Small rinse valves let staff flush acid lines, and this is the moving part of one. Heights are from the mouth of its seat, a 4 mm hole opening to 5 mm. Around the stem runs a 10 mm bore up to 13 mm, with a 6 mm side outlet at 3.5 mm; a 7.5 × 1.5 mm O-ring has to seal above that outlet. From 13 to 18.5 mm the room widens to 14.5 mm, and above it a fixed gland has an M10 × 1 thread up to 34 mm. A knob with an 8.7 mm hole sits from 36 to 45.5 mm, with a 3 mm cross pin at 40.5 mm. It opens by 1.5 mm. Liquid is at 6 bar and 15 to 40 °C, and a hand may apply 1 N m. Yearly need: 160.

It touches hydrofluoric acid and has to keep a sharp little sealing cone, so I choose PCTFE, which is harder than PTFE, and turn it from rod.

A 45° cone meets the 5 mm mouth. Behind it the stem is only 6 mm thick, which leaves 50 mm² in the 10 mm bore, more than the 28 mm² of the outlet. Just above the outlet it is 9.9 mm thick and carries the O-ring in a 7.5 mm groove, squeezed by 17%. Pressure pushes the stem out with only 0.6 × 78.5 = 47 N.

A 14 mm collar limits both ends of travel. Its lower face stops the cone 0.2 mm into the seat, so a strong hand can't crush it; its upper face meets the gland after 1.5 mm. With M10 × 1 that is one and a half turns. The top is 8.6 mm thick and cross-drilled for the knob's pin.

CAD program (FreeCAD, mm):

```python
"""Bleed stem. The mouth of its seat lies at z = 2, so all heights here are 2 more than from that mouth."""

import FreeCAD as App
import Part
from FreeCAD import Vector

BLEED_RING = (7.5, 1.5)
KNOB_PIN_D = 3
BLEED_BORE = 10
BLEED_SEAT = 4
BLEED_SEAT_Z = 2
GLAND_FLOOR = 15
BLEED_SEAL_Z, BLEED_COLLAR, BLEED_COLLAR_TOP, BLEED_THREAD_Z, BLEED_END_D, BLEED_END_Z = 11.5, 14, 19, 21, 8.7, 47
BLEED_BITE = 0.2  # the collar stops the plug so far into its seat
BLEED_COLLAR_Z = GLAND_FLOOR + BLEED_BITE
KNOB_Z = 38
KNOB_PIN_Z = 42.5


def half_section(*points):
    """A closed outline of radii and heights, to be revolved about z."""
    corners = [Vector(r, 0, z) for r, z in points]
    return Part.Face(Part.makePolygon(corners + corners[:1]))


def groove_flanks(ring, z):
    return z - 2 * ring[1] / 3, z + 2 * ring[1] / 3


def ring_groove(ring, z, outside):
    """Outline points of an O-ring's groove in a shaft of diameter outside, from below."""
    root, (low, high) = ring[0] / 2, groove_flanks(ring, z)
    return [(outside / 2, low), (root, low), (root, high), (outside / 2, high)]


land, tip = BLEED_BORE - 0.1, BLEED_SEAT_Z - 1
end, chamfer = BLEED_END_D / 2 - 0.05, 0.5
section = half_section((0, tip), (BLEED_SEAT / 2 - 0.5, tip), (BLEED_SEAT / 2 + 1, tip + 1.5), (BLEED_SEAT / 2 + 1, BLEED_SEAL_Z - 4),
                       (land / 2, BLEED_SEAL_Z - 2.5), *ring_groove(BLEED_RING, BLEED_SEAL_Z, land), (land / 2, BLEED_COLLAR_Z),
                       (BLEED_COLLAR / 2, BLEED_COLLAR_Z), (BLEED_COLLAR / 2, BLEED_COLLAR_TOP), (BLEED_END_D / 2, BLEED_COLLAR_TOP),
                       (BLEED_END_D / 2, BLEED_THREAD_Z), (BLEED_BORE / 2, BLEED_THREAD_Z), (BLEED_BORE / 2, KNOB_Z),
                       (end, KNOB_Z), (end, BLEED_END_Z - chamfer), (end - chamfer, BLEED_END_Z), (0, BLEED_END_Z))
stem = section.revolve(Vector(0, 0, 0), Vector(0, 0, 1), 360)
pin_hole = Part.makeCylinder(KNOB_PIN_D / 2, BLEED_COLLAR, Vector(-BLEED_COLLAR / 2, 0, KNOB_PIN_Z), Vector(1, 0, 0))

result = stem.cut(pin_hole)
Part.show(result)
```
